A ball screw lifts a robot's forearm from below, and this piece joins the two. Take the cross axis of the forearm's two pivots as datum. The pivots are needle bearings centred 83 mm to each side of the screw, for 35 mm pins that this piece must hold from outside, each by a 72 mm flange that seats 138 mm from the screw and three M6 screws on a 54 mm circle; the forearm is 190 mm wide, and its underside lies 30 mm below the axis.

The screw's machined end, 32 mm in diameter, reaches from 246 to 188 mm below the axis. Around it a rubber bellows grips a round neck of 130 mm, 11 mm long. Its band clamp stands 2.2 mm proud of the neck and reaches up to 237 mm below the axis. The piece swings up to 64° against the forearm in work and about 3.4° more in an overrun, when the screw pushes or pulls with 54 kN. We build 150 robots a year.

The forearm has to pass between the pivots, so the shape is a U: two arms outside the forearm and a bar beneath. I cast it in sand and choose ductile iron, since the 54 kN of an overrun comes as a jolt that grey iron bears badly in bending.

The arms start 102 mm from the middle, 7 mm clear of the forearm, and are 36 mm thick at the pins. The bar and its boss are 60 mm deep at the screw. There the moment is 27 kN × 83 mm = 2.24 kNm, and the 52 mm of width left beside the bore, less a 16 mm cross hole, gives about 78 MPa.

A 16 mm pin through bar and screw carries the pull; a push goes from the screw's shoulder into the boss. The boss's flanks slope away from the forearm's underside, and I make its neck for the bellows 120 mm round, not the brief's 130 mm. A neck of 130 mm is enough in work, but not at the end of an overrun. At 67.3° such a boss clears the forearm by only 1.4 mm, which two sand castings can use up, and the bellows' clamp runs 0.5 mm into it: square to the forearm, the clamp's edge lies 237 × cos 67.3° − 67.2 × sin 67.3° = 29.5 mm below the axis, and the underside 30 mm. The slope also leaves a 130 mm neck round for only about 9 mm at front and back, not 11 mm. At 120 mm the boss clears by 5 mm and the clamp by 4 mm, since its edge lies 237 × cos 67.3° − 62.2 × sin 67.3° = 34.1 mm below the axis, and the neck is round for 11.3 mm. A 130 mm cuff won't grip this neck, so I ask the bellows' designer for a cuff and clamp of 120 mm at this end. Milling finishes the boss's face with its bore, the pin seats and the cross hole.

The model, in build123d:

```python
"""Yoke."""

import math
from collections import namedtuple
from functools import cache
from build123d import *

DRAFT = 1.5
LEAD_IN = 1
PRESS = 0.02
POINT = 140  # of the drills
PITCH = {3: 0.5, 4: 0.7, 5: 0.8, 6: 1, 8: 1.25, 10: 1.5, 12: 1.75, 16: 2}
TAP_DRILL = {3: 2.5, 4: 3.3, 5: 4.2, 6: 5, 8: 6.8, 10: 8.5, 12: 10.2, 16: 14}
FLUTE_RUN_OUT = 2
HK3520 = (35, 42, 20)
X, Y, Z = Vector(1, 0, 0), Vector(0, 1, 0), Vector(0, 0, 1)
UPRIGHT = (Align.CENTER, Align.CENTER, Align.MIN)
CENTRE = ((0, 0),)
SIDES = (-1, 1)  # near, far


def sin(angle):
    return math.sin(math.radians(angle))


def cos(angle):
    return math.cos(math.radians(angle))


def tan(angle):
    return math.tan(math.radians(angle))


def circle(d, count, start=0):
    """Places on a bolt circle."""
    return [(d / 2 * cos(start + 360 * k / count), d / 2 * sin(start + 360 * k / count)) for k in range(count)]


def level(z, way=1):
    return Plane((0, 0, z), X, Z * way)


def flank(y, side, x=0, z=0):
    """The plane at y on that side that looks outward; its first axis is X."""
    return Plane((x, side * y, z), X, Y * side)


def across(x, way=1, y=0, z=0):
    """The plane at x that looks along X; for way 1 its axes are Y and Z."""
    return Plane((x, y, z), Y * way, X * way)


def outline(corners, on=Plane.XY):
    """A face through corners (u, v) or (u, v, radius)."""
    points, arcs, ends = [Vector(c[0], c[1]) for c in corners], [], []
    for k, corner in enumerate(corners):
        here, r = points[k], corner[2] if len(corner) > 2 else 0
        back, ahead = (points[k - 1] - here).normalized(), (points[(k + 1) % len(points)] - here).normalized()
        half = back.get_angle(ahead) / 2
        ends.append((here + back * (r / tan(half)), here + ahead * (r / tan(half))))
        if r:
            arcs.append(Edge.make_three_point_arc(ends[-1][0], here + (back + ahead).normalized() * (r / sin(half) - r), ends[-1][1]))
    lines = [Edge.make_line(a[1], b[0]) for a, b in zip(ends, ends[1:] + ends[:1]) if (a[1] - b[0]).length > 1e-6]
    return on * Face(Wire(lines + arcs))


def oblong(u0, u1, v0, v1, r=0):
    return [(u0, v0, r), (u1, v0, r), (u1, v1, r), (u0, v1, r)]


def prism(corners, on, amount, taper=0, mode=Mode.ADD):
    extrude(outline(corners, on), amount, dir=on.z_dir, taper=taper, mode=mode)


def drafted(corners, on, amount, mode=Mode.ADD):
    """A prism to both sides of the parting plane, with draft."""
    for way in SIDES:
        extrude(outline(corners, on), amount, dir=on.z_dir * way, taper=DRAFT, mode=mode)


def turned(profile, on=Plane.XY, mode=Mode.ADD):
    """Revolves (radius, height) or (radius, height, fillet) about the plane's normal."""
    revolve(outline(profile, Plane(on.origin, on.x_dir, -on.y_dir)), Axis(on.origin, on.z_dir), mode=mode)


def rod(d, z0, z1, on=Plane.XY, at=CENTRE, mode=Mode.ADD):
    with Locations(*[on.location * Pos(u, v, min(z0, z1)) for u, v in at]):
        Cylinder(d / 2, abs(z1 - z0), align=UPRIGHT, mode=mode)


def block(x0, x1, y0, y1, z0, z1, mode=Mode.ADD):
    with Locations(((x0 + x1) / 2, (y0 + y1) / 2, (z0 + z1) / 2)):
        Box(abs(x1 - x0), abs(y1 - y0), abs(z1 - z0), mode=mode)


def hexagon(flats):
    return circle(flats / cos(30), 6)


Cut = namedtuple("Cut", "kind on d depth at lift was through lead size", defaults=(CENTRE, 0, 0, False, 0, None))


def tapped(on, thread, depth, at=CENTRE, through=False):
    return Cut("tap", on, thread, depth, at, through=through)


def reamed(on, d, depth, at=CENTRE, through=False, lift=0):
    return Cut("ream", on, d, depth, at, lift, through=through)


def pinned(on, d, depth, at=CENTRE, through=False, lift=0):
    """For a dowel that is driven in: cut with an undersize reamer."""
    return reamed(on, d - PRESS, depth, at, through, lift)


def pocket(on, d, depth, at=CENTRE, lift=0, was=0):
    return Cut("pocket", on, d, depth, at, lift, was)


def seat(on, d, depth, at=CENTRE, lift=0, was=0, lead=LEAD_IN):
    """A close bore with its lead-in."""
    return Cut("seat", on, d, depth, at, lift, was, lead=lead)


def faced(on, d, lift, at=CENTRE, was=0):
    return Cut("face", on, d, 0, at, lift, was)


def pilot(cut):
    """Diameter and full depth of the drill that goes before."""
    if cut.kind == "tap":
        return TAP_DRILL[cut.d], cut.depth + (0.5 if cut.through else math.ceil(3 * PITCH[cut.d]))
    return (round(cut.d - 0.2, 1), cut.depth + 1) if cut.kind == "ream" else (cut.d, cut.depth + 0.5)


def cutter(cut):
    """The room that one such feature takes out."""
    r, top = cut.d / 2, cut.lift + 0.01
    with BuildPart() as room:
        if cut.kind in ("tap", "ream") and not cut.through:
            d, depth = pilot(cut)
            full = cut.depth if cut.kind == "tap" else depth - 0.1
            turned([(0, top), (r, top), (r, -full), (d / 2, -full), (d / 2, -depth), (0, -depth - d / 2 / tan(POINT / 2))])
        elif cut.kind == "mark":
            depth = pilot(cut)[1]
            turned([(0, top), (r, top), (r, -depth), (0, -depth - r / tan(POINT / 2))])
        elif cut.kind == "ledge":
            block(cut.d, cut.size, -cut.size, cut.size, -cut.depth, 1)
        elif cut.kind == "sink":
            turned([(0, top), (r + top, top), (0, -r)])
        elif cut.kind == "seat" and cut.lead:
            turned([(0, top), (r + cut.lead + top, top), (r, -cut.lead), (r, -cut.depth), (0, -cut.depth)])
        elif cut.kind == "spigot":
            mouth = [(r - cut.lead - top, top), (r, -cut.lead)] if cut.lead else [(r, top)]
            turned([*mouth, (r, -cut.depth), (cut.size / 2, -cut.depth), (cut.size / 2, top)])
        elif cut.kind == "flat":
            Box(*cut.size, top, align=UPRIGHT)
        elif cut.kind == "keyseat":
            prism(oblong(-cut.size / 2, cut.size / 2, -r, r, r), level(-cut.depth), cut.depth + 1)
        elif cut.kind == "flute":
            turned([(0, top), (r, top), (r, -cut.depth, FLUTE_RUN_OUT), (0, -cut.depth)])
        elif cut.kind == "hexagon":
            rod(cut.size + 2, -cut.depth, 1)
            prism(hexagon(cut.d), level(-cut.depth), cut.depth + 1, mode=Mode.SUBTRACT)
        else:
            rod(cut.d, -cut.depth - 0.5 * cut.through, top)
    return room.part


def spots(cut, rise=0):
    """A place for each hole of a feature, such as its screws take."""
    return [cut.on.location * Pos(u, v, rise) for u, v in cut.at]


def machine(*cuts):
    for cut in cuts:
        room = cutter(cut)
        with Locations(*spots(cut)):
            add(room, mode=Mode.SUBTRACT)


YOKE_FACE = 138
TRUNNION_FLANGE, TRUNNION_SCREWS = (72, 8), circle(54, 3, 90)


def trunnion_seat(on, through, lift):
    """Where a trunnion pin sits in a lug."""
    return [pocket(on, TRUNNION_FLANGE[0] + 4, 0, lift=lift), seat(on, HK3520[0], through), tapped(on, 6, 14, TRUNNION_SCREWS)]


SCREW_END = 32
CROSS_PIN = 16
YOKE_NECK = 120  # for the bellows' cuff at this end; at 130 its clamp would meet the forearm in an overrun
YOKE_Y, YOKE_X, YOKE_BAR, YOKE_BOSS = (102, 141), 42, (-232, -186), -246
YOKE_PIN_Z = -212
YOKE_SEATS = [flank(YOKE_FACE, side) for side in SIDES]
YOKE_CUTS = [faced(level(YOKE_BOSS, -1), YOKE_NECK + 4, 7), seat(level(YOKE_BOSS, -1), SCREW_END, YOKE_BAR[1] - YOKE_BOSS + 4),
             *[cut for on in YOKE_SEATS for cut in trunnion_seat(on, YOKE_FACE - YOKE_Y[0] + 1, 4)],
             pinned(across(YOKE_X, z=YOKE_PIN_Z), CROSS_PIN, 2 * YOKE_X, through=True)]


@cache
def yoke_casting():
    (y0, y1), (z0, z1) = YOKE_Y, YOKE_BAR
    side = [(80, YOKE_BOSS - 2), (80, z0 - 11), (YOKE_X + 2, z0 + 4), (YOKE_X + 2, 100)]  # the boss's back slopes away from the forearm's underside
    with BuildPart() as part:
        drafted([(-y1, z0, 10), (y1, z0, 10), (y1, 60), (y0, 60), (y0, z1, 16), (-y0, z1, 16), (-y0, 60), (-y1, 60)], across(0), YOKE_X)
        prism([(-YOKE_X, z0 - 5), (YOKE_X, z0 - 5), (YOKE_X, YOKE_X, YOKE_X), (-YOKE_X, YOKE_X, YOKE_X)], Plane.XZ.offset(-y1 - 5), 2 * y1 + 10, mode=Mode.INTERSECT)
        turned([(0, YOKE_BOSS - 8), (YOKE_NECK / 2, YOKE_BOSS - 8), (YOKE_NECK / 2, z0 + 3, 2), (0, z0 + 10)])
        prism([(0, YOKE_BOSS - 4.5), *side, *[(-x, z) for x, z in side[::-1]]], Plane.XZ.offset(-y1 - 5), 2 * y1 + 10, mode=Mode.INTERSECT)
    return part.part


with BuildPart() as part:
    add(yoke_casting())
    machine(*YOKE_CUTS)

result = part.part
```
